The load shield of a forestry crawler tilts on a 30 mm pin that runs across the hull. Each of the shield's two arms needs a bearing housing on that pin.

Datum: the inner face of the hull side, measured inward.

- The arm is a 12 mm steel plate whose faces lie 15 mm and 27 mm from the datum.
- A plain bush, 30 mm bore, 34 mm outside and 30 mm long, is pressed into the housing.
- The hull sides also keep the shield from moving sideways, with about 1 mm of play each side.
- Load: up to 40 kN radially on each housing, with slow tilting through about 46 degrees.
- Both housings must line up on one pin.
- Mud and water; 40 a year.

40 kN on a 30 × 30 mm bush is 44 MPa, which suits a slow composite bush. The housing has to hold that bush round and in line after it has been joined to the arm.

I make it a plain ring of S355, which welds well to the arm plate. It is turned, bored undersize and parted off. After welding, both bores are reamed together to 34 mm, so welding distortion doesn't reach the bushes.

The outside is 60 mm, which leaves a 13 mm wall between weld and bore. The length is 40 mm: the ring passes through the arm and stands out 14 mm on each side. Its outer end stops 1 mm from the hull and so guides the shield sideways.

The 30 mm bush fits inside with 10 mm to spare, so it can sit below the guiding face. 1 mm chamfers lead it in.

CAD program (build123d, mm):

```python
"""Pivot boss.

z runs toward the hull side: the inner end, z = 0, lies 41 mm from the brief's datum, and the outer end, z = 40, lies 1 mm from it.
"""

from build123d import *

BOSS_D, BOSS_L, PIVOT_BUSH = 60, 40, (30, 34, 30)


def rounded(corners):
    """A face from corners (x, y) or (x, y, radius)."""
    points = [c[:2] for c in corners]
    if sum(a[0] * b[1] - a[1] * b[0] for a, b in zip(points, points[1:] + points[:1])) < 0:
        points.reverse()
    face = Face(Wire.make_polygon(points))
    for x, y, radius in (c for c in corners if len(c) == 3):
        face = face.fillet_2d(radius, [face.vertices().sort_by_distance((x, y, 0))[0]])
    return face


def sleeve_profile(bore, d, low, high, edge=0.5):
    r, big = bore / 2, d / 2
    return [(r + edge, low), (big - edge, low), (big, low + edge), (big, high - edge), (big - edge, high), (r + edge, high), (r, high - edge), (r, low + edge)]


profile = sleeve_profile(PIVOT_BUSH[1], BOSS_D, 0, BOSS_L, 1)

with BuildPart() as part:
    with BuildSketch(Plane.XZ):
        add(rounded(profile))
    revolve(axis=Axis.Z)

result = part.part
```
